Rear half of a robot's ball-shaped head. Sizes in mm from the ball's centre.

- Ball: 105 radius, split on the vertical plane through the nod axis. The front shells have a lip 2 high, 1.45 inside the surface.
- Screw bosses of the front shells end ahead of that plane: at ±56, 52 below, 46 ahead; at ±84, 14 below, 35 ahead; at ±58, 67 above, 29 ahead. Screws come from behind.
- Neck: an upright tube 32 across rises through the ball's bottom. The head nods 15° each way about the centre.
- A fixed collar stands 3 to 5 off the ball, so the surface must be true. Its rear half is part of the robot's back, which comes off by four screws from behind before the head is opened.
- The head must open for service with a screwdriver.
- Children touch and hold it, with up to 15 N.
- Output: 2,000 a year.

A true half ball with screw seats inside is a job for injection moulding; ABS with a 2.5 mm wall is enough for a hand's 15 N.

The front bosses end well ahead of the seam, so six tubes run forward from the skin to meet them. Each has an 8 mm bore for the screw's head and a 2.5 mm floor, and pins in the mould form them. Short 16 mm screws then do everywhere. The price is depth: the tubes are 85 to 118 mm long, so the screwdriver needs a long blade.

The bottom has a slot for the neck. At 15° the tube's axis is 27 mm off at the ball's surface and its edge 42 mm; the slot reaches 47 mm back. Beside the tilted tube's axis it is 39 mm wide, against the tube's 32; its rear corners have a radius of 14 mm, which the tube clears.

A rebate along the seam takes the front shells' lip and keeps the surfaces flush. Half of a low disc, 36 mm across, marks each end of the nod axis; the front shells carry the other half.

The part in build123d (millimetres):

```python
"""Head back, about the ball's centre: x across, y up, z forward, the seam at z = 0."""

import math
from build123d import *

WALL = 2.5
LIP, MID = 2, 1.45  # height of the lip that locates one half shell in the other, and its distance from the outside
WELL, WELL_FLOOR, CLEAR = 8, 2.5, 3.9  # bore, floor and hole of a screw well
HEAD_R = 105
EAR = (36, 0.8)
FACE_TIES = [(s * 56, -52, 46) for s in (1, -1)]  # with the place where well and boss meet
CROWN_TIES = [(s * x, y, z) for x, y, z in ((84, -14, 35), (58, 67, 29)) for s in (1, -1)]


def seam_face(solid):
    """The flat side of a half body."""
    return Sketch([f for f in solid.faces().filter_by(GeomType.PLANE) if abs(f.center().Z) < 1e-3 and abs(f.normal_at().Z) > 0.999])


def seam_rebate(form, side):
    """The room for the other half's lip."""
    return Part([Solid.extrude(face, (0, 0, side * (LIP + 0.2))) for face in seam_face(form(side, MID - 0.25)).faces()])


def half_shell(form, side, lip=0):
    """A half body, hollowed to the wall. lip: 1 gives it the lip along its seam, -1 the rebate that takes it."""
    with BuildPart() as shell:
        add(form(side, 0))
        add(form(side, WALL), mode=Mode.SUBTRACT)
        if lip > 0:
            extrude((seam_face(form(side, MID)) - seam_face(form(side, WALL))).faces(), LIP, dir=(0, 0, -side))
        if lip < 0:
            add(seam_rebate(form, side), mode=Mode.SUBTRACT)
    return shell.part


def peg(x, y, z0, z1, d, draft=0.0):
    """A round peg of diameter d at z0, which grows by its draft toward z1."""
    length, at = abs(z1 - z0), Plane((x, y, z0), z_dir=(0, 0, z1 - z0))
    return Solid.make_cone(d / 2, d / 2 + length * math.tan(math.radians(draft)), length, at) if draft else Solid.make_cylinder(d / 2, length, at)


def rod(a, b, d):
    """A cylinder from point a to point b."""
    way = Vector(b) - Vector(a)
    return Solid.make_cylinder(d / 2, way.length, Plane(a, z_dir=way))


def well(x, y, tip, root):
    """The tube in which a screw's head sinks; well_bore() hollows it."""
    return peg(x, y, tip, root, WELL + 3.6, 0.6) - peg(x, y, tip, tip + math.copysign(WELL_FLOOR + 1, root - tip), CLEAR)


def well_bore(x, y, tip, root):
    return peg(x, y, tip + math.copysign(WELL_FLOOR, root - tip), root, WELL, 0.6)


def within(form, features):
    """Bosses, wells and ribs, cut off in the middle of the wall that they stand on."""
    return [solid for feature in features for solid in (feature & form).solids()]


def prism(plane, points, near, far, r=0.0, draft=0.0):
    """A polygon with round corners in plane, from near to far along its normal, growing by its draft."""
    with BuildPart() as part:
        with BuildSketch(plane.offset(near)) as outline:
            Polygon(*points, align=None)
            if r:
                fillet(outline.vertices(), r)
        extrude(amount=abs(far - near), dir=plane.z_dir * math.copysign(1, far - near), taper=-draft)
    return part.part.solid()


def mirrored(points):
    """A half outline, listed upward on the +x side, with its mirror image."""
    return [*points, *((-x, y) for x, y in reversed(points) if x)]


def ball_form(side, inset):
    """Half of the head's ball."""
    return Solid.make_sphere(HEAD_R - inset, Plane((0, 0, 0), x_dir=(0, -1, 0), z_dir=(0, 0, side)), angle1=0)


def neck_slot(side):
    # Room for the neck while the head nods
    return prism(Plane.XZ, mirrored([(22, -side * 20), (18.5, side * 47)])[::side], 70, HEAD_R + 12, 14)


def ears(side):
    """A low disc at each end of the nod axis."""
    d, proud = EAR
    return (ball_form(side, -proud) - ball_form(side, 0.7)) & rod((-HEAD_R - 5, 0, 0), (HEAD_R + 5, 0, 0), d)


def head_back_openings():
    return [well_bore(x, y, meet, -85) for x, y, meet in FACE_TIES + CROWN_TIES]


with BuildPart() as head:
    add(half_shell(ball_form, -1, -1))
    add(ears(-1))
    add(within(Solid.make_sphere(HEAD_R - MID), [well(x, y, meet, -85) for x, y, meet in FACE_TIES + CROWN_TIES]))
    add([*head_back_openings(), neck_slot(-1)], mode=Mode.SUBTRACT)

result = head.part
```
